- Job: left half of the cover round a drone's air-cooled 37 kW pusher engine. It must take in cooling air and let it out. The right half mirrors it.
- Datum: pod axis; y runs aft from the pod's end, which is a rounded box 460 wide and 520 high.
- Fixings: three M4 cleats at y 23, their faces at (x, z) = (245, −71), (196, −199) and (196, 199); straps at y 420, top and bottom, with M4 screws 15 mm from the centreline.
- An M6 rubber buffer sits on top at y 210, about 70 mm out; the parachute hatch lands on it.
- Inside: spark plugs reach x 218 at z 70, y 257 and 377. A muffler reaches down to z −81.
- A hot 32 mm tailpipe leaves downward at x 125, y 317. Keep 25 mm clear.
- The propeller hub begins at y 525.
- 30 a year.

The shell curves both ways, stands beside hot exhausts and is needed only 30 times a year. Forming sheet over one plug suits that. PPSU takes the heat that would soften polycarbonate. The 5 mm sheet draws down to about 2.3 mm, and the crown and keel lean 2° so that the half releases.

The lip is 250 mm from the axis where the pod is 230. Less the wall, that leaves an inlet 17.7 mm wide along the side. Air leaves through two 24 × 80 louvres, round the tailpipe and round the propeller shaft.

The half of the exhaust slot cut here reaches x 170, 29 mm beyond the pipe's side, and leaves 32 mm behind it. The shell narrows aft and ends at y 505, 20 mm ahead of the hub.

The router trims the edges and openings. Screw holes are 4.5 mm for M4 and 6.6 mm for the buffer, which leaves play for a formed part.

The part in CadQuery (millimetres):

```python
"""Cowl left. Here y counts from the wing's leading edge, and the pod's end is at y = 1080."""

import cadquery as cq
from math import cos, hypot, pi, radians, sin, tan

BUTT = 0.09
CLEAR = {3: 3.4, 4: 4.5, 5: 5.5, 6: 6.6, 8: 9, 10: 11, 12: 13.5}
POD_HALF, POD_HIGH, POD_FULL, POD_DRAFT = 230, 260, 3, 2
COWL_WALL = 2.3
COWL_Y, COWL_END = 1090, 1585
COWL_ROWS = [(COWL_Y, 250, -260, 260), (1130, 250, -260, 260), (1210, 250, -250, 259), (1300, 248, -222, 254), (1400, 244, -176, 243), (1480, 238, -138, 226), (1540, 226, -110, 205), (COWL_END, 200, -88, 180)]
LOUVRES, LOUVRE_Z, LOUVRE = (1420, 1500), 55, (24, 80)
CLEAT_SCREW_Y = 1103
CLEAT_Z = (-190, -60, 205)
STRAP_Y = 1500
STRAP_SCREW_X = 15
EXHAUST_SLOT = (340, 120, 30)
BUFFER_Y = 1290
ENGINE_Y = 1200
CYLINDER_Y = 185


def facing(point, way):
    """A place whose z axis points the given way."""
    return cq.Plane(point, None, way)


def drilled(body, places, d, depth, above=2):
    """Holes that go in against the z axis of each place, from a little above it."""
    for place in places:
        body = body.cut(cq.Workplane(place).workplane(offset=above).circle(d / 2).extrude(-depth))
    return body


def half_section(half, low, high, full):
    """Points (x, z) and normals of a rounded box's left half, from keel to crown. Both lean a little, as draft."""
    mid, b, lean = (low + high) / 2, (high - low) / 2, tan(radians(POD_DRAFT))
    fine = []
    for k in range(801):
        c, s = sin(pi * k / 800), -cos(pi * k / 800)
        r = (abs(c) ** full + abs(s) ** full) ** (-1 / full)
        fine.append(cq.Vector(half * r * c, mid + r * s * (b - lean * half * r * c)))
    run = [0]
    for p, q in zip(fine, fine[1:]):
        run.append(run[-1] + (q - p).Length)
    out = []
    for k in range(25):
        s = run[-1] * k / 24
        i = min(sum(length <= s for length in run) - 1, 799)
        way = (fine[i + 1] - fine[i]).normalized()
        out.append((fine[i] + way * (s - run[i]), cq.Vector(way.y, -way.x)))
    return out


def between(rows, y):
    """A smooth curve through the rows of a table, read at y in its first column."""
    rates = [[(v - u) / (b[0] - a[0]) for u, v in zip(a, b)] for a, b in zip(rows, rows[1:])]
    slopes = [rates[0], *([2 * p * q / (p + q) if p * q > 0 else 0 for p, q in zip(a, b)] for a, b in zip(rates, rates[1:])), rates[-1]]
    k = min(max(sum(row[0] <= y for row in rows) - 1, 0), len(rates) - 1)
    step = rows[k + 1][0] - rows[k][0]
    t = min((y - rows[k][0]) / step, 1)
    beyond = y - rows[k][0] - t * step
    return [(1 + 2 * t) * (1 - t) ** 2 * a + t * (1 - t) ** 2 * step * p + t * t * (3 - 2 * t) * b + (t * t * (t - 1) * step + beyond) * q for a, b, p, q in zip(rows[k], rows[k + 1], slopes[k], slopes[k + 1])][1:]


def cowl_row(y):
    return (*between(COWL_ROWS, y), POD_FULL)


def skin_points(row, y, out=0):
    """Points and normals of the left half at y, on the surface that lies out beyond the outside."""
    points = []
    for k, ((p, n), (q, _)) in enumerate(zip(half_section(*row(y)), half_section(*row(y + 0.01)))):
        slope = (q - p).dot(n) / 0.01
        way = n if 0 < k < 24 else cq.Vector(0, 1 / abs(n.y) * (1 if k else -1))
        p = p + way * (out * hypot(1, slope))
        points.append((cq.Vector(p.x, y, p.y), cq.Vector(n.x, -slope, n.y).normalized()))
    return points


def skin_curve(row, y, out=0):
    return cq.Edge.makeSpline([p for p, _ in skin_points(row, y, out)], parameters=list(range(25)))


def skin_spot(row, y, z, out=0):
    """The one of the section's 25 points on the left side that lies nearest to the height z, facing outward; it may be over 10 off."""
    points = skin_points(row, y, out)
    return facing(*min(points, key=lambda spot: abs(spot[0].z - z)))


def half_shell(row, stations, wall):
    """The left half of a skin."""
    sections = []
    for y in stations:
        outer, inner = skin_curve(row, y), skin_curve(row, y, -wall)
        crown = cq.Edge.makeLine(outer.endPoint(), inner.endPoint())
        keel = cq.Edge.makeLine(inner.startPoint(), outer.startPoint())
        sections.append(cq.Wire.assembleEdges([outer, crown, inner, keel]))
    return cq.Workplane(obj=cq.Solid.makeLoft(sections))


def steps(first, last, step):
    count = max(round((last - first) / step), 1)
    return [first + (last - first) * k / count for k in range(count + 1)]


def strap_spot(point, normal):
    """The place of a strap's screw, square to the skin at keel or crown."""
    strap = cq.Plane(point, cq.Vector(1, 0, 0), cq.Vector(0, normal.y, normal.z))
    return cq.Plane(point + strap.xDir * STRAP_SCREW_X - strap.zDir * 0.4, strap.xDir, strap.zDir)


COWL_STATIONS = [COWL_Y, CLEAT_SCREW_Y, CLEAT_SCREW_Y + 13, *steps(COWL_ROWS[1][0], COWL_END, 22)]
CLEAT_SPOTS = [skin_spot(cowl_row, CLEAT_SCREW_Y, z) for z in CLEAT_Z]
STRAP_SPOTS = [strap_spot(*skin_points(cowl_row, STRAP_Y)[k]) for k in (0, -1)]  # on the cowl's outside, at keel and crown
BUFFER_SPOT = facing(*skin_points(cowl_row, BUFFER_Y)[22])


def cowl_openings():
    return (
        cq.Workplane("YZ")
        .pushPoints([(y, LOUVRE_Z) for y in LOUVRES])
        .slot2D(LOUVRE[1], LOUVRE[0], 90)
        .extrude(2 * POD_HALF)
    )


def exhaust_slot():
    """Seen from above. It leaves at least 29 round each tailpipe, and cooling air flows out there."""
    length, width, radius = EXHAUST_SLOT
    return (
        cq.Workplane("XY", origin=(0, ENGINE_Y + CYLINDER_Y, 0))
        .rect(length, width)
        .extrude(-POD_HIGH)
        .edges("|Z")
        .fillet(radius)
    )


def make_cowl_left():
    """Its lip stands off the pod's side and takes in the cooling air, which leaves by the louvres, round the tailpipes and round the propeller shaft."""
    room = cq.Workplane("XY", origin=(BUTT, COWL_Y - 10, 0)).box(
        2 * POD_HALF, COWL_END - COWL_Y + 10, 4 * POD_HIGH, centered=(False, False, True)
    )
    part = half_shell(cowl_row, [*COWL_STATIONS, COWL_END + 15, COWL_END + 30], COWL_WALL).intersect(room)
    part = part.cut(cowl_openings())
    part = drilled(part, CLEAT_SPOTS + STRAP_SPOTS, CLEAR[4], 7)
    part = drilled(part, [BUFFER_SPOT], CLEAR[6], 7)
    return part.cut(exhaust_slot())


result = make_cowl_left()
```
